Under four of a drone's motors hangs a thin spray rod. This piece holds it to the motor's bracket, upright and unable to swing. 1,200 a year.

Heights are from the arm's axis, at the motor's centre line; x runs along the arm.

The bracket offers two flat ears, together 12 mm thick, that end at -34 mm. A 4.5 mm hole passes through them at x = 0, height -29. The heads of two clamp screws, 7 mm wide, stand beside them at x = -18 and 19, height -24.5.

The rod is a 12 mm tube. Its top end lies at -38, and it is glued in. Below -58 it must stay free, because a hose enters its side there.

Rod, nozzle and hose weigh about 55 g and reach down to about -200. Crop tops may brush them. Pesticide drips over everything.

The load is light, but the lever is long, from the screw at -29 down to about -200. So I don't rely on the screw's friction alone to keep the rod upright. A fork fits over the ears with 0.1 mm of play, and its floor seats against their underside at -34. The screw only has to hold it there. It has 0.25 mm of play all round in the ears' hole, so press the fork up while tightening it. Should its grip ever slip, the rod can lean 1.3 degrees along the arm, about 4 mm at its foot, before floor and screw stop it.

The body is round and is turned from 6061-T6, 22 mm in diameter, then the fork is milled. That leaves at least 3.5 mm to the clamp screws' heads. Two flats, 20 mm apart, give the cross screw a square seat. The near cheek has a clearance hole and the far one an M4 thread, so no loose nut is needed.

Below the fork, 4 mm of metal remains above the rod's socket. The socket is 12.1 mm wide and 14 deep, with room for a film of glue. Outside, the body narrows to 15 mm at -52, which leaves the rod's side free for the hose.

The model, in build123d:

```python
"""Rod holder."""

from build123d import *

CLEAR = {3: 3.4, 4: 4.5, 5: 5.5, 6: 6.6}  # clearance holes, ISO 273 medium
BOND = 0.05  # play of a bonded seat
EARS_W = 12
EARS_Z = -34
HOLDER_D, HOLDER_FLATS, HOLDER_TOP, HOLDER_CONE, HOLDER_END, HOLDER_END_D, HOLDER_SCREW_Z = 22, 20, -24, -38, -52, 15, -29
ROD_D = 12
ROD_TOP = -38
UP = (Align.CENTER, Align.CENTER, Align.MIN)
DOWN = (Align.CENTER, Align.CENTER, Align.MAX)
TO_Y = Rot(-90, 0, 0)

with BuildPart() as holder:
    with BuildSketch(Plane.XZ):
        Polygon((0, HOLDER_TOP), (HOLDER_D / 2, HOLDER_TOP), (HOLDER_D / 2, HOLDER_CONE), (HOLDER_END_D / 2, HOLDER_END), (ROD_D / 2 + BOND, HOLDER_END),
                (ROD_D / 2 + BOND, ROD_TOP), (0, ROD_TOP), align=None)
    revolve(axis=Axis.Z)
    with Locations((0, 0, EARS_Z)):  # the fork sits up against the mount's ears
        Box(HOLDER_D, EARS_W + 2 * BOND, HOLDER_D, align=UP, mode=Mode.SUBTRACT)
        with Locations(*[(0, s * (HOLDER_FLATS + HOLDER_D) / 2) for s in (-1, 1)]):
            Box(HOLDER_D, HOLDER_D, HOLDER_D, align=UP, mode=Mode.SUBTRACT)
    with Locations(Pos(0, 0, HOLDER_SCREW_Z) * TO_Y):
        Cylinder(CLEAR[4] / 2, HOLDER_D, align=UP, mode=Mode.SUBTRACT)
        Cylinder(2, HOLDER_D, align=DOWN, mode=Mode.SUBTRACT)  # M4 in the far cheek

result = holder.part
```
